Design the removable cover for one end of a control cabinet. The opening is 1,360 x 565 mm. Datum is the middle of its lower edge, seen from outside. Eight clips with M5 threads wait behind it, each 20 mm inside the edge: at x = ±195 and ±580 below, ±580 above, and 290 mm up on both sides. A fan with a 175 mm square body and screws on a 192 mm square sits at (0, 282). Three M20 cable glands sit at (-640, 525), (-526, 487) and (-474, 487). The cables near the upper edge need anchor points. Leave a spare cable entry about 120 mm square that can be closed. One person lifts the cover off by hand, and it must be earthed. Dry hall, 24 a year.

One person has to lift this large sheet away, so it is aluminium: 3.04 mm of 5052, 1,354 x 559 mm, about 6 kg. It leaves 3 mm all round in the opening. Everything is cut flat by laser in one setting.

The fan gets a 177 mm square cut-out, the glands 20.4 mm holes. Two recessed pulls sit 340 mm either side of the middle, near the top. The sheet is thick enough to take their M3 threads directly, with six turns. The spare entry is 120 mm square, ringed by four holes for pressed-in M4 nuts that hold its lid. Seventeen 4.5 mm holes take cable-tie mounts.

The outline is too large to tumble, so its edges are broken by 0.3 mm where hands hold it. An earth stud is welded inside before powder coating.

The part in CadQuery (millimetres):

```python
"""Screen end panel. It lies flat with its outer face up; x runs from the middle, and y is the height above the floor, so the opening's lower edge is at y = 225."""

import cadquery as cq

UP, DOWN, EAST, WEST = (0, 1), (0, -1), (1, 0), (-1, 0)
CLEAR = {3: 3.4, 4: 4.5, 5: 5.5, 6: 6.6, 8: 9, 10: 11}  # ISO 273 medium


def corners(dx, dy, x=0, y=0):
    """Places at the corners of a rectangle."""
    return [(x + i * dx / 2, y + j * dy / 2) for i, j in ((-1, -1), (1, -1), (1, 1), (-1, 1))]


THICK = 3.04
CELL = 40  # grid of the profile
POST = 2 * CELL
HALF = 760  # half the cell's width and length
OPENING = HALF - POST  # middle to the posts
BOTTOM = 145
DECK = 870
SILL = BOTTOM + POST
UNDER_DECK = DECK - POST
GAP = 3  # round doors and panels
PULL_CUTOUT = (66, 42)
PULL_HOLES = (76, 50)
CLIP_HOLE = 20
PANEL_CLIPS = [*((x, SILL, UP) for x in (-580, -195, 195, 580)), *((x, UNDER_DECK, DOWN) for x in (-580, 580)), (-OPENING, 515, EAST), (OPENING, 515, WEST)]
END_PULLS = [(-340, 687), (340, 687)]
GLANDS, GLAND_D = [(-640, 750), (-526, 712), (-474, 712)], 20
TIE_MOUNTS = [*((397 + 56 * k, 742) for k in range(5)), *((439 + 56 * k, 700) for k in range(4)), (621, 721),
              *((-553 + 56 * k, 737) for k in range(3)), (-450, 697), (-404, 697), (-608, 734), (-628, 714)]
HATCH_AT, HATCH_HOLES = (570, 592), 140  # a blanking cover over the spare cable entry
VENT_Z, VENT_CUTOUT, VENT_HOLES = 507, 177, 192
CLINCH_HOLE = 5.4


def rods(d, at):
    return cq.Workplane("XY").pushPoints(at).circle(d / 2).extrude(THICK)


def slab(wide, high, r, at=(0, 0)):
    """A block as thick as the panel, its upright edges rounded by r."""
    return (
        cq.Workplane("XY")
        .center(*at)
        .rect(wide, high)
        .extrude(THICK)
        .edges("|Z")
        .fillet(r)
    )


def clip_holes(clips):
    return [(x + way[0] * CLIP_HOLE, z + way[1] * CLIP_HOLE) for x, z, way in clips]


HATCH_SCREWS = corners(HATCH_HOLES, HATCH_HOLES, *HATCH_AT)

panel = slab(2 * (OPENING - GAP), UNDER_DECK - SILL - 2 * GAP, 3, (0, (SILL + UNDER_DECK) / 2))
panel = panel.cut(rods(CLEAR[5], clip_holes(PANEL_CLIPS)))

for x, z in END_PULLS:
    panel = panel.cut(slab(*PULL_CUTOUT, 4, (x, z))).cut(rods(3, corners(*PULL_HOLES, x, z)))

panel = (
    panel.cut(rods(GLAND_D + 0.4, GLANDS))
    .cut(slab(VENT_CUTOUT, VENT_CUTOUT, 3, (0, VENT_Z)))
    .cut(rods(CLEAR[4], corners(VENT_HOLES, VENT_HOLES, 0, VENT_Z) + TIE_MOUNTS))
    .cut(slab(HATCH_HOLES - 20, HATCH_HOLES - 20, 6, HATCH_AT))
    .cut(rods(CLINCH_HOLE, HATCH_SCREWS))
)

result = panel
```
